A therapy glove's cuff opens along the palm side of the wrist, and this part closes it; a relative must be able to pull it open with two fingers. The cuff is 2 mm cloth with a loop face outside and measures 166 mm round inside, but it must also close on wrists of up to 195 mm. Starting from the opening and going toward the little finger, its surface runs 5 mm round a 14 mm radius, 37 mm flat, then 90° round a 15 mm radius; toward the thumb it goes on round the 14 mm radius for another 63°. The part is fixed for good on the thumb's side, and 20,000 are needed a year.

The loop face is already there, so I make the tab from hook tape, 1.5 mm thick, and need no buckle or loop patch. It is one strip, 20 mm wide and about 104 mm long, cut on a steel-rule die and shaped to the cuff.

About 19 mm lies on the thumb's side, where it is sewn. From the opening it laps the other side by some 65 mm, across the flat and round the far bend. On a 195 mm wrist the opening gapes by 29 mm, which still leaves 36 mm of lap. Bare hooks across that gap would scrape the wearer's skin, so soft, close-woven cloth, 0.4 mm thick, is sewn over them for the first 30 mm from the opening; that leaves 35 mm of hooks to grip on any of these wrists.

Beyond the bend the strip runs on straight for 18 mm, of which the last 10 mm are a half round. That end is the pull tip, and it has no corners to catch on a sleeve. Hooks right to its end would grip the loop face and leave two fingers nothing to lift, so the same soft cloth covers them on these 18 mm too. Where it is covered, the strip is 1.9 mm thick.

The part in build123d (millimetres):

```python
"""Cuff tab, as worn. The origin lies on the hook face, where the far bend ends and the pull tip begins;
x points to the tip, and z away from the wrist."""

import math
from build123d import *

STRAP_T = 1.5
COVER_T = 0.4  # soft cloth, sewn over the hooks where they must not grip or scrape; the tape lies that much higher there


def step(item):
    """From the start of a flat run (its length) or a curl (its length, angle and radius) to its end."""
    if not isinstance(item, tuple):
        return Pos(-item, 0, 0)
    return arc(item, item[0])


def arc_radius(bellows):
    return bellows[0] / math.radians(bellows[1])


def arc(bellows, s):
    """The place s along a curl. The strip runs toward -x and curls toward -z."""
    radius = arc_radius(bellows)
    return Pos(0, 0, -radius) * Rot(0, -math.degrees(s / radius), 0) * Pos(0, 0, radius)


CUFF_TAB = (18, 20, 0, [(0, 0, 15, 90, -10, 10), (12, 0, 0, 0, -10, 10), (25, 0, 14, 21, -10, 10), (0, 0, 14, 63, -10, 10), (3, 0, 0, 0, -10, 10)])
COVERS = (0, 0, COVER_T, 0, 0)  # on each leg; the covered one is 30 mm long and ends at the cuff's opening. The pull tip is covered too


def tab_corners(strap):
    half = strap[1] / 2 / math.cos(math.radians(strap[2]))
    return [Vector(0, -half), Vector(0, half)]


def strap_legs(strap):
    """Each leg's curl (length, angle, radius), the place where that starts in the flat pattern and as worn,
    and, seen from there, the leg's two first and two last corners."""
    flat, worn, corners = Location(), Pos(0, 0, STRAP_T / 2), tab_corners(strap)
    for run, skew, radius, angle, *edges in strap[3]:
        flat, worn = (place * Pos(-run, 0, 0) * Rot(0, 0, skew) for place in (flat, worn))
        curl = ((radius + STRAP_T / 2) * math.radians(abs(angle)), angle, radius)
        last = [Vector(-curl[0], y) for y in edges]
        yield curl, flat, worn, [(flat.inverse() * Pos(corner)).position for corner in corners], last
        corners = [(flat * Pos(corner)).position for corner in last]
        if angle:
            flat, worn = flat * Pos(-curl[0], 0, 0), worn * step(curl)


def band_edges(first, last, x):
    return [a.Y + (b.Y - a.Y) * (x - a.X) / (b.X - a.X) for a, b in zip(first, last)]


strap = CUFF_TAB

tab, width, slant, _ = strap
tip = [(Rot(0, 0, slant) * Pos(x, y)).position for x, y in ((tab - width / 2, -width / 2), (tab, 0), (tab - width / 2, width / 2))]
with BuildPart() as piece:
    with BuildSketch():
        with BuildLine():
            ThreePointArc(*tip)
            Polyline(tip[2], *tab_corners(strap)[::-1], tip[0])
        make_face()
    extrude(amount=STRAP_T + COVER_T, dir=(0, 0, 1))
    for (curl, _, worn, first, last), cover in zip(strap_legs(strap), COVERS):
        if first[0].X > 0.001:
            run = Face(Wire.make_polygon([*first[::-1], *[(0, y) for y in band_edges(first, last, 0)]]))
            add(worn * Pos(0, 0, -STRAP_T / 2) * Solid.extrude(run, (0, 0, STRAP_T + cover)))
        if curl[1]:
            spots = [(s, *band_edges(first, last, -s)) for s in (curl[0] * k / 8 for k in range(9))]
            loft([Face.make_rect(high - low, STRAP_T + cover, Plane(worn * arc(curl, s) * Pos(0, (low + high) / 2, cover / 2) * Plane.YZ.location))
                  for s, low, high in spots])

result = piece.part
```
